In the base drive of a robot, a motor pinion stands beside a hollow reducer. This wheel brings the motor's torque to the reducer's input shaft. Heights are from the shaft's shoulder.

- Pinion: module 1.5, 27 teeth, 20° pressure angle, teeth from 0 to 15 mm, 87 mm from the shaft's axis.
- Input shaft: 80 mm diameter, 15 mm long above the shoulder.
- Key in the shaft: 8 mm wide, 12 mm long, 3 mm proud.
- Clear height above the shoulder: 17 mm.
- Torque: 79 N m at peak, reversing; speed 1,225 rpm.
- Little play: it shows at the end of a 1.6 m arm.
- Runs in oil; 1,500 a year.

The centre distance settles the teeth: 2 × 87 / 1.5 − 27 = 89. The tip circle is then 136.5 mm, and I make the wheel as wide as the pinion, 15 mm.

At peak the teeth carry 79 / 0.06675 = 1,180 N. That is about 120 MPa at the root, and it reverses with every move, so I hob the wheel from 16MnCr5 and case harden it. The teeth are thinned by only 0.03 mm to keep the play small. Hardening can warp a disc of this size by more than that, so I leave stock on the flanks when hobbing and grind them to size afterwards.

A loose key would add play of its own. I grind the bore 0.04 mm under the shaft and shrink the wheel on. At 150 °C the bore grows by 80 × 11.5 × 10⁻⁶ × 130 = 0.12 mm, enough to slide it down to the shoulder. The key then backs up the grip. Its 3.2 mm keyway leaves more than 21 mm of metal below the teeth, so a plain disc without a hub is enough.

The part in CadQuery (millimetres):

```python
"""A1 wheel."""

from math import acos, cos, degrees, pi, radians, sin, tan
import cadquery as cq

LEAD_IN = 0.5
PRESS = 0.02
A1_STUB = 80
MAIN_MODULE = 1.5
A1_WHEEL = 89
MAIN_FACE = 15
BACKLASH = 0.03
KEY_W = 8
KEY_UP = 3.2


def polar(radius, angle):
    return (radius * cos(radians(angle)), radius * sin(radians(angle)))


def flank(module, teeth, backlash=BACKLASH):
    """Radii and half angles of a 20 degree involute tooth, from root to tip."""
    pitch = module * teeth / 2
    base, root, tip = pitch * cos(radians(20)), pitch - 1.25 * module, pitch + module
    involute = lambda r: tan(acos(base / r)) - acos(base / r)
    half = lambda r: degrees((pi * module / 2 - backlash) / (2 * pitch) + involute(pitch) - involute(max(r, base)))
    return [(r, half(r)) for r in (root, pitch - 0.2 * module, tip)]


def tooth_gaps(module, teeth, face):
    side = flank(module, teeth)
    first = [polar(r, a) for r, a in side]
    second = [polar(r, 360 / teeth - a) for r, a in side]
    tip, tip_angle = side[-1]
    gap = (
        cq.Workplane("XY")
        .moveTo(*first[0])
        .threePointArc(first[1], first[2])
        .lineTo(*polar(tip * 1.05, tip_angle))
        .lineTo(*polar(tip * 1.05, 360 / teeth - tip_angle))
        .lineTo(*second[2])
        .threePointArc(second[1], second[0])
        .close()
        .extrude(face)
        .val()
    )
    return cq.Workplane("XY").polarArray(0, 0, 360, teeth).eachpoint(lambda loc: gap.moved(loc))


teeth = A1_WHEEL
bore = A1_STUB - 2 * PRESS

blank = (
    cq.Workplane("XY")
    .circle(MAIN_MODULE * (teeth + 2) / 2)
    .circle(bore / 2)
    .extrude(MAIN_FACE)
    .faces("<Z or >Z")
    .edges()
    .chamfer(LEAD_IN)
)
keyway = cq.Workplane("XY").box(bore / 2 + KEY_UP, KEY_W, MAIN_FACE, centered=(False, True, False))

result = blank.cut(tooth_gaps(MAIN_MODULE, teeth, MAIN_FACE)).cut(keyway)
```
